- Short shaft in a robot's wrist: takes a belt's drive to a mitre gear in grease.
- Datum: the mitres' meeting point, z along the shaft.
- Mitre gear: module 1, 20 teeth, 4.5 wide, bore 8, hub ending at z 20, cross pin 2.5 at z 16.5.
- One double-row ball bearing, 10 × 26 × 12, from z 20 to 32. It locates the shaft both ways.
- Lip seal for 14 mm, z 34.5 to 41.5, grease on the gear's side.
- Belt pulley: bore 14, keyway 5 wide, z 42.5 to 55, pitch radius 17.5.
- Room: z 5 to 59.
- 1.9 N·m at peak, up to 5000 rpm, both directions.
- 0 to 45 °C; 200 a year.

The seats step up from 8 to 10 to 14 mm, so gear and bearing slide on from one end and the pulley from the other. The seal also goes on from the pulley's end, before the key, over a thin fitting sleeve, or the keyseat's edges would cut its lip. The step at z 32 is the bearing's shoulder. The shaft is 48.5 mm long and is turned from tempered 42CrMo4.

Strength isn't the issue: the belt's drive pull is 1.9 / 0.0175 = 109 N, and at the shoulder, 17.5 mm away, it bends the 10 mm seat with about 20 MPa. Belt tension adds to that. The gear's end is worked harder: at the teeth's mean radius of 8.4 mm the torque makes 1.9 / 0.0084 = 226 N, 8.1 mm from the cross hole. Bending and torque together come to about 90 MPa in the section that the hole leaves, and to two or three times that at the hole's edge. Tempered 42CrMo4 lasts at about 450 MPa in reversed bending, so both ends hold.

Wear is. At 5000 rpm the seal's lip runs at 3.7 m/s on one narrow band, so the seal's track is induction hardened, and the 14 mm length is ground. The bearing's seat is 10.01 mm for a press fit; the gear's is 7.98 mm, since the cross pin carries its torque. A round-ended keyseat, 10 mm long and 3 deep, lies under the middle of the belt.

The part in CadQuery (millimetres):

```python
"""Cross shaft."""

import cadquery as cq

LEAD = 0.5  # lead-in chamfer of bores and spigots
WRIST_SERVO_SHAFT, WRIST_SERVO_KEY = 14, 5
J5_UNIT_BEHIND = 31.5
J6_MODULE, J6_PINION_TEETH, J6_WHEEL_TEETH = 1, 24, 48
J6_CENTRES = J6_MODULE * (J6_PINION_TEETH + J6_WHEEL_TEETH) / 2
MITRE_BACK, MITRE_HUB, MITRE_BORE, MITRE_PIN_AT = 20, 16, 8, 16.5  # hub end and cross pin from the apex
MITRE_PIN = 2.5
PULLEY_FACE = 11
PULLEY_RIM = 1.5
J5_SEAT_Y = -48.5
BELT_Y = J5_UNIT_BEHIND - J5_SEAT_Y + PULLEY_FACE / 2
SHAFT_BEARING = (10, 26, 12)  # double-row angular contact 3000
SHAFT_TIP = 8
CROSS_KEY = (10, 3, BELT_Y)


def shaft_nose(shoulder):
    """A wrist shaft from its tip, z from the mitres' apex: the mitre's seat, then the bearing's up to its shoulder."""
    gear, seat = (MITRE_BORE - 0.02) / 2, (SHAFT_BEARING[0] + 0.01) / 2
    return [(gear - LEAD, SHAFT_TIP), (gear, SHAFT_TIP + LEAD), (gear, MITRE_BACK + 0.2), (seat - LEAD, MITRE_BACK + 0.2), (seat, MITRE_BACK + 0.7), (seat, shoulder)]


def cross_shaft_outside():
    shoulder, end, r = MITRE_BACK + SHAFT_BEARING[2], BELT_Y + PULLEY_FACE / 2 + PULLEY_RIM - J6_CENTRES, (WRIST_SERVO_SHAFT - 0.02) / 2
    return [*shaft_nose(shoulder), (r, shoulder), (r, end - LEAD), (r - LEAD, end)]


outside, (long, deep, y) = cross_shaft_outside(), CROSS_KEY
shaft = (
    cq.Workplane("XZ")
    .polyline([(0, SHAFT_TIP), *outside, (0, outside[-1][1])])
    .close()
    .revolve(360, (0, 0, 0), (0, 1, 0))
)
pin_hole = (
    cq.Workplane("YZ", origin=(MITRE_HUB / 2, 0, MITRE_PIN_AT))
    .circle(MITRE_PIN / 2)
    .extrude(-MITRE_HUB)
)
keyway = (
    cq.Workplane("YZ", origin=(WRIST_SERVO_SHAFT / 2, 0, y - J6_CENTRES))
    .slot2D(long, WRIST_SERVO_KEY, 90)
    .extrude(-deep)
)

result = shaft.cut(pin_hole).cut(keyway)
```
